- Two of these make the hollow, visible ball that keeps a pool robot's retrieval cord at the surface.
- Datum: the ball's centre; the cord runs through it along the axis.
- Cord: 2.5 mm polyester braid. It must slide freely and leave at an angle without chafing. The 3.6 m length weighs about 3 g in water.
- Lift wanted from the whole ball: at least 0.15 N.
- It rests loosely on a ring seat 20 mm across, on a cover of 46 mm that it shouldn't overhang.
- The inside must stay dry for years, in sun and chlorinated water.
- 120,000 halves a year, from one tool if possible.

One shape for both halves saves a tool. I mould it in HDPE, which is lighter than water, tough, and welds well on a hot plate. It must be a UV-stabilised grade, since plain HDPE turns brittle in the sun.

The ball is 41 mm across, inside the cover's 46 mm, with a 1.8 mm wall. It displaces about 35 cm³ and its plastic weighs some 9.6 g, so it lifts with about 0.25 N.

The cord must not open the dry room, so each half carries half of a tube, joined in the same weld as the rim. The tube is 4 mm wide at the middle and flares to nearly 9 mm, so the cord bends over a slope as long as it leaves within some 22° of the axis. At a wider angle it bends over the mouth's edge, which would chafe it if it were sharp. So that edge has a radius of 1.5 mm, which opens the mouth to some 12 mm at the surface, still inside the ring seat.

The rim is flat, without a tongue and rebate. A tongue 1 mm high would meet the flat hot plate 1 mm before the rest of the rim and the tube, and melt away. Nor would it centre the halves: if it ran round half of the rim, so that one shape still served for both, they could slip 0.3 mm one way. So the welding machine's nests centre them.

The rim and the tube's end both stand 0.5 mm past the ball's middle, and the weld melts that off again. Turned over, a second half fits the first.

The weld also squeezes a bead into the tube. With 0.5 mm melted off each half of its 1.8 mm wall, the bead can stand 0.75 mm high all round and leave 2.5 mm, no more than the cord. So a 4 mm drill clears the tube after welding.

CAD program (CadQuery, mm):

```python
"""Ball half. Half of the ball, with the tube that the cord runs through."""

import cadquery as cq

BALL_R = 20.5

profile = (
    cq.Sketch()
    .circle(BALL_R)
    .circle(BALL_R - 1.8, mode="s")
    .polygon([(0, 0), (3.8, 0), (4, 13), (6.5, 19), (0, 19), (0, 0)])
    .polygon(
        [(2, 0), (BALL_R + 1, 0), (BALL_R + 1, BALL_R + 1), (5.5, BALL_R + 1), (2.2, 13.5), (2, 0)],
        mode="i",
    )
    .clean()
)

half = (
    cq.Workplane("XZ")
    .placeSketch(profile)
    .revolve(360, (0, 0, 0), (0, 1, 0))
    .edges(">Z")
    .fillet(1.5)  # the mouth's edge, which the cord bends over
)

# Stock on the rim and the tube's end, which the weld melts off; a 4 mm drill then clears the bead from the tube
for outer, inner in ((BALL_R, BALL_R - 1.8), (3.8, 2)):
    half = half.union(cq.Workplane("XY").circle(outer).circle(inner).extrude(-0.5))

result = half
```
